Between the belt housing and the barrel of an electric cylinder, this part holds the ball screw's bearings. Heights are from its housing face, on the screw's axis. A bearing pair, 35 mm across and 22 mm long, starts 6 mm in; beyond it come a 30 × 5 shaft seal and a 20 mm sleeve. A retainer, on six M5 × 20 screws on a 46 mm circle, clamps the bearings with 18 kN; it takes up 7 mm of screw length. The barrel is 75 mm square with 8 mm corners, bored 64 mm by 18 deep for a 60 × 2.5 O-ring, with M8 threads 22 mm deep on a 56.5 mm square. M8 × 60 tie screws come through 5 mm of housing. A rubber buffer, 50 mm outside, stands on the barrel side, must be free to bulge, and brings 7 kN in a runaway stop. The screw pulls with up to 5.8 kN. Indoor use, 600 a year.

Bearing bore, seal bore and barrel spigot must share one axis, so they are turned; the 75 mm square outside and the holes are milled. The material is 6061-T6.

The body is 37 mm long, which leaves 60 − 5 − 37 = 18 mm of each tie screw in the barrel. The 35 mm bore is 28 mm deep and ends on a shoulder 2.5 mm wide. The clamp's 18 kN and the screw's 5.8 kN over 255 mm² give at most 93 MPa there, which 6061-T6 bears.

A 7 mm spigot, 63.88 mm across, enters the barrel. Its O-ring groove is 60 mm in diameter, so the 2.5 mm cord is squeezed to about 2 mm.

The buffer stands in a dish 3 mm deep whose wall opens at 45°, which places the rubber and lets it bulge. The M5 threads are 16 mm deep for 13 mm of screw, and keep 3 mm of wall to the bearing bore.

CAD program (build123d, mm):

```python
"""Bearing seat."""

from math import cos, radians, sin
from build123d import *

PITCH = {3: 0.5, 4: 0.7, 5: 0.8, 6: 1, 8: 1.25, 10: 1.5}
TAP_DRILL = {3: 2.5, 4: 3.3, 5: 4.2, 6: 5, 8: 6.8, 10: 8.5}
CLEAR = {4: 4.5, 5: 5.5, 6: 6.6, 8: 9, 10: 11, 12: 13.5}
RUN_OUT = 2                         # pitches of plain hole under a blind thread
LEAD_IN = 0.5
BARREL_W = 75
BARREL_R = 8
TIE_SQUARE = 56.5
SEAT_H = 37
SEAT_SPIGOT = 7
CAP_D = 64
CAP_PLAY = 0.12
ORING_D = 60
ORING_GROOVE_W = 3.3
ORING_LAND = 1.7
BEARING_D = 35
BEARING_W = 11
BEARING_SUNK = 6
SEAL_D, SEAL_W, SEAL_GAP, SEAT_THROAT = 30, 5, 3, 22                  # keeps the screw's grease off the belt
RETAINER_PCD, RETAINER_SCREWS, RETAINER_THREAD = 46, 6, 16            # M5
LOWER_BUFFER = (50, 30, 24)
BUFFER_SUNK, BUFFER_FLARE = 3, 2.5  # the buffer stands in a dish whose wall opens at 45 degrees, and leaves it free to bulge
BEARING_DEPTH = BEARING_SUNK + 2 * BEARING_W
TIE_HOLES = [(x * TIE_SQUARE / 2, y * TIE_SQUARE / 2) for x, y in ((1, 1), (-1, 1), (-1, -1), (1, -1))]
UNDER_Z = (Align.CENTER, Align.CENTER, Align.MAX)
FLIP = Rot(180, 0, 0)


def polar(radius, angle):
    return radius * cos(radians(angle)), radius * sin(radians(angle))


def circle_of(d, count, start=0):
    return [polar(d / 2, start + 360 * k / count) for k in range(count)]


RETAINER_HOLES = circle_of(RETAINER_PCD, RETAINER_SCREWS)


def hole(d, depth):
    """A flat-bottomed hole down from each current location."""
    Cylinder(d / 2, depth, align=UNDER_Z, mode=Mode.SUBTRACT)


def tapped(size, depth):
    """A blind thread down from each current location, with the tap drill's run-out."""
    hole(size, depth)
    hole(TAP_DRILL[size], depth + RUN_OUT * PITCH[size])


def section(points):
    """Half a turned piece's section, from (diameter, height) points."""
    with BuildSketch(Plane.XZ) as sketch:
        with BuildLine():
            Polyline(*[(d / 2, z) for d, z in points], close=True)
        make_face()
    return sketch.sketch


def barrel_plan():
    with BuildSketch() as plan:
        RectangleRounded(BARREL_W, BARREL_W, BARREL_R)
    return plan.sketch


def cap_spigot(z, way, length):
    """Outline of a cap's spigot with its O-ring groove, from the barrel's end at z inward."""
    d, groove = CAP_D - CAP_PLAY, length - ORING_LAND
    steps = [(d, 0), (d, groove - ORING_GROOVE_W), (ORING_D, groove - ORING_GROOVE_W), (ORING_D, groove), (d, groove), (d, length - LEAD_IN), (d - 2 * LEAD_IN, length)]
    return [(d, z + way * h) for d, h in steps]


def buffer_dish(d, z, way):
    """Outline of a buffer's dish, from its mouth at z inward."""
    return [(d + 2 * BUFFER_FLARE, z), (d, z + way * BUFFER_FLARE), (d, z + way * BUFFER_SUNK)]


SEAT_TOP = SEAT_H + SEAT_SPIGOT
SEAT_INSIDE = [(BEARING_D + 2 * LEAD_IN, 0), (BEARING_D, LEAD_IN), (BEARING_D, BEARING_DEPTH), (SEAL_D, BEARING_DEPTH),
               (SEAL_D, BEARING_DEPTH + SEAL_GAP + SEAL_W), (SEAT_THROAT, BEARING_DEPTH + SEAL_GAP + SEAL_W)]
SEAT_RECESS = [*buffer_dish(LOWER_BUFFER[0], SEAT_TOP, -1), (SEAT_THROAT, SEAT_TOP - BUFFER_SUNK)]

with BuildPart() as seat:
    extrude(barrel_plan(), SEAT_H)
    revolve(section([(0, SEAT_H), *cap_spigot(SEAT_H, 1, SEAT_SPIGOT), (0, SEAT_TOP)]))
    revolve(section([(0, 0), *SEAT_INSIDE, *SEAT_RECESS[::-1], (0, SEAT_TOP)]), mode=Mode.SUBTRACT)
    with Locations(*[Pos(*p) * FLIP for p in TIE_HOLES]):
        hole(CLEAR[8], SEAT_H)
    with Locations(*[Pos(*p) * FLIP for p in RETAINER_HOLES]):
        tapped(5, RETAINER_THREAD)

result = seat.part
```
